The mechanic looks through a window in the sewing head to time an eccentric and grease its rod. Between visits the window has to be shut, to keep lint out and grease in.

The window is 38 mm wide and 36 mm high in a flat, upright, machined face. From its centre, one M4 threaded hole lies 26 mm straight below and another 35 mm straight above. Nothing presses on the cover, but the head shakes at 2,200 strokes a minute, and the operator's sleeve and the thread pass in front of it. It should come off with one hex key. One is needed for each of 200 machines a year.

With no load on it, a flat plate is enough. It is laser-cut from 1.52 mm aluminium 6061-T6, light enough for two M4 screws to hold against the shaking, and it needs no paint.

It is 52 mm wide, so it overlaps the window by 7 mm on either side and lies flat on the machined face. It reaches from 33 mm below the window's centre to 52 mm above, which takes in both screw holes with metal around them.

The holes are 4.5 mm, a clearance for M4. The corners are rounded to 3 mm so that they don't catch thread or sleeve.

CAD program (build123d, mm):

```python
"""Inspection cover, seen from the front with y up; the window's centre is at x = 91, y = 11."""

from build123d import *

CUT = Mode.SUBTRACT
CLEAR = {3: 3.4, 4: 4.5, 5: 5.5, 6: 6.6, 8: 9, 10: 11, 12: 13.5}
GAUGE_16 = 1.52
CASE_COVER = ((65, 117), (-22, 63))
CASE_COVER_SCREWS = [(91, z) for z in (-15, 46)]


def patch(x, y, radius=0, mode=Mode.ADD):
    with Locations((sum(x) / 2, sum(y) / 2)):
        if radius:
            RectangleRounded(abs(x[1] - x[0]), abs(y[1] - y[0]), radius, mode=mode)
        else:
            Rectangle(abs(x[1] - x[0]), abs(y[1] - y[0]), mode=mode)


def discs(d, spots, mode=Mode.ADD):
    with Locations(*spots):
        Circle(d / 2, mode=mode)


def holes(d, spots):
    discs(d, spots, CUT)


with BuildPart() as cover:
    with BuildSketch():
        patch(*CASE_COVER, 3)
        holes(CLEAR[4], CASE_COVER_SCREWS)
    extrude(amount=GAUGE_16)

result = cover.part
```
